Our laser tracker sits on a quick release, and this is the ring that fixes the quick release to the tripod. Crews must be able to remove it with a hand tool, so that the tripod can take other instruments.

Heights are from the tripod's flat top, which is 117 mm across. A male 3 1/2 in-8 thread (88.9 mm) stands 15.5 mm up from it. At 18 mm the quick release's steel upper half rests on your ring. It has a spigot 92.9 mm across that reaches 2 mm down, and three M4 threads on a 51.5 mm radius, open downward. The tracker above is 122 mm across; stay within that.

A 25 N shove at the tracker's top tilts the joint with 12.8 N m. Opening the clamp lever twists it in the unscrewing direction with 2.9 N m, and the tracker's motor jerks it both ways with up to 1.75 N m. It must not creep loose. 500 a year, splash and dust.

The job is to hold a joint that is twisted loose every time the lever opens. Tilt is the easy part: 12.8 N m / 58 mm is about 220 N on an 89 mm thread.

It is a plain ring, turned from 6061-T6, 117 mm across at the foot to match the tripod's top and 18 mm high. The instrument thread runs right through, up to a 93 mm recess that centres the upper half's spigot. The recess is 2.5 mm deep for a 2 mm spigot, so the flat faces meet first.

Three M4 screws come up from below. Their heads are sunk 5 mm, so the ring lies flat on the tripod and hides them.

Two 6 mm holes in the rim take a hook spanner, which tightens the ring far beyond 2.9 N m. A radial M6 hole takes a nylon-tipped set screw that presses on the tripod's thread without marking it, and stops the motor's jerks from working the ring loose.

The part in CadQuery (millimetres):

```python
"""Mount body. A ring with the 3 1/2 in - 8 instrument thread right through. A hook spanner tightens it, and a set screw locks it."""

import cadquery as cq

CLEAR = {2: 2.2, 2.5: 2.7, 3: 3.4, 4: 4.5, 5: 5.5, 6: 6.6}
HEAD_BORE = 8  # round the head of an M4 screw
MOUNT_THREAD = 88.9
MOUNT_D = 117
MOUNT_H = 18
MOUNT_SCREW_R, MOUNT_SCREW_Z, MOUNT_PILOT = 51.5, 5, 93
MOUNT_LOCK, MOUNT_LOCK_TURN, HOOK_HOLE, HOOK_TURNS = (6, 12), 60, (6, 6), (30, 150)  # a set screw on the tripod's thread; holes for a hook spanner


def side_hole(turn, d, depth):
    """A drill that goes in from the rim towards the axis, at half height."""
    return (
        cq.Workplane("YZ", origin=(MOUNT_D / 2, 0, MOUNT_H / 2))
        .circle(d / 2)
        .extrude(-depth)
        .rotate((0, 0, 0), (0, 0, 1), turn)
    )


r, pilot = MOUNT_THREAD / 2, MOUNT_PILOT / 2
mount = (
    cq.Workplane("XZ")
    .polyline([(r, 0.5), (r + 0.5, 0), (MOUNT_D / 2, 0), (MOUNT_D / 2 - 1, MOUNT_H), (pilot + 0.5, MOUNT_H), (pilot, MOUNT_H - 0.5), (pilot, MOUNT_H - 2.5), (r, MOUNT_H - 2.5)])
    .close()
    .revolve(360, (0, 0), (0, 1))
)
# round the two outer rims
mount = mount.edges("%CIRCLE").filter(lambda e: e.radius() > MOUNT_D / 2 - 2).fillet(1)

# screw holes, with room for the heads from below
screws = cq.Workplane("XY").polarArray(MOUNT_SCREW_R, 90, 360, 3).circle(CLEAR[4] / 2).extrude(MOUNT_H)
heads = cq.Workplane("XY").polarArray(MOUNT_SCREW_R, 90, 360, 3).circle(HEAD_BORE / 2).extrude(MOUNT_SCREW_Z)
mount = mount.cut(screws).cut(heads)

mount = mount.cut(side_hole(MOUNT_LOCK_TURN, MOUNT_LOCK[0], MOUNT_D / 2))
for turn in HOOK_TURNS:
    mount = mount.cut(side_hole(turn, *HOOK_HOLE))

result = mount
```
